Last gear of a hand-cranked blower's drive: it takes the motion from a wheel and turns the fan's shaft 4.9 times as fast, at about 2,900 rpm.

The wheel is glass-filled nylon with 49 teeth, module 0.5, 22.5° pressure angle, profile shift -0.3 module and tip addendum 1.08 module. It already includes 0.1 mm of backlash. Its axis is 14.75 mm away, and its teeth lie between Z 7.4 and 11.8.

The steel shaft offers a seat 1.8 mm across, from Z 7.4 to its end at Z 12.4, with a rolled knurl 0.05 mm proud. The shaft must bottom in your part, as that sets the rotor's end float against a bearing face at Z 7.1. The casing leaves 4 mm of radius round the axis.

A jam puts 23 N on the teeth. Greased; 200,000 a year.

A ratio of 4.9 with 49 teeth means 10 teeth, and 14.75 mm is then the standard centre distance. The wheel is shifted by -0.3 module, so the pinion takes +0.3. This also thickens its roots, which so few teeth need. It comes out 6.25 mm over the tips.

The blind bore is 5 mm deep, so the shaft's end stops the press stroke and the float needs no setting. A 1.2 mm cap closes it. The whole pinion is 6.2 mm long and covers the wheel's face.

The bore is 1.79 mm, 0.11 mm tight on the knurl's crests. About 1.1 mm of plastic remains between bore and tooth roots.

I choose acetal: it runs well against nylon and bears the press. At 23 N the roots see about 23 / (4.4 × 0.5 × 0.25) = 42 MPa, under its yield of about 65 MPa. Moulded from a gate in the middle of the cap, it has no weld line across the teeth.

The part in OpenSCAD (millimetres):

```openscad
// Fan pinion.

$fn = 96;

KNURL_TIGHT = 0.01;  // on the plain wire: the knurl, whose crests stand 0.05 high, is drawn smooth
SECOND_MODULE = 0.5;
SECOND_ANGLE = 22.5;
FAN_TEETH = 10;
WHEEL_Z = 7.4;
// in modules
SHIFT = 0.3;
PINION_ADDENDUM = 0.95;
WHEEL_ADDENDUM = 1.08;
TIP_ROOM = 0.2;
ROOT_ROUND = 0.35;
// its knurl passes the main bearing, and its end bottoms in the pinion
PINION_SEAT_D = 1.8;
PINION_SEAT_L = 5;
PINION_CAP = 1.2;

FLANK_STEPS = 16;
ROOT_STEPS = 8;
eps = 0.01;

function polar(r, angle) = [r * cos(angle), r * sin(angle)];
function degrees(a) = a * 180 / PI;

// The first tooth lies on +X. Pinions are shifted out.
module gear(mod, teeth, pressure_angle, z, length) {
    alpha = pressure_angle;
    pitch = mod * teeth / 2;
    base = pitch * cos(alpha);
    tip = pitch + mod * (SHIFT + PINION_ADDENDUM);
    root = tip - mod * (PINION_ADDENDUM + WHEEL_ADDENDUM + TIP_ROOM);
    thickness = mod * (PI / 2 + 2 * SHIFT * tan(alpha));
    start = max(base, root - 0.05);
    radii = [for (k = [0 : FLANK_STEPS]) start + (tip - start) * pow(k / FLANK_STEPS, 1.5)];
    step = 360 / teeth;

    // half the angle that a tooth spans at radius r
    function half_angle(r) =
        let (roll = acos(min(base / r, 1)))
        degrees(thickness / (2 * pitch) + tan(alpha) - tan(roll)) - alpha + roll;
    function flank(r, side, turn) = polar(r, turn + side * half_angle(r));

    root_half = half_angle(root);
    outline = [
        for (i = [0 : teeth - 1])
            let (turn = i * step)
            each concat(
                [for (k = [0 : FLANK_STEPS]) flank(radii[k], -1, turn)],
                [for (k = [FLANK_STEPS : -1 : 0]) flank(radii[k], 1, turn)],
                [for (k = [0 : ROOT_STEPS])
                    polar(root, turn + root_half + (step - 2 * root_half) * k / ROOT_STEPS)]
            )
    ];

    translate([0, 0, z])
        linear_extrude(height = length)
            offset(r = -ROOT_ROUND * mod)
                offset(delta = ROOT_ROUND * mod)
                    polygon(outline);
}

module pinion() {
    gear(SECOND_MODULE, FAN_TEETH, SECOND_ANGLE, WHEEL_Z, PINION_SEAT_L + PINION_CAP);
}

module seat() {
    translate([0, 0, WHEEL_Z - eps])
        cylinder(d = PINION_SEAT_D - KNURL_TIGHT, h = PINION_SEAT_L + eps);
}

difference() {
    pinion();
    seat();
}
```
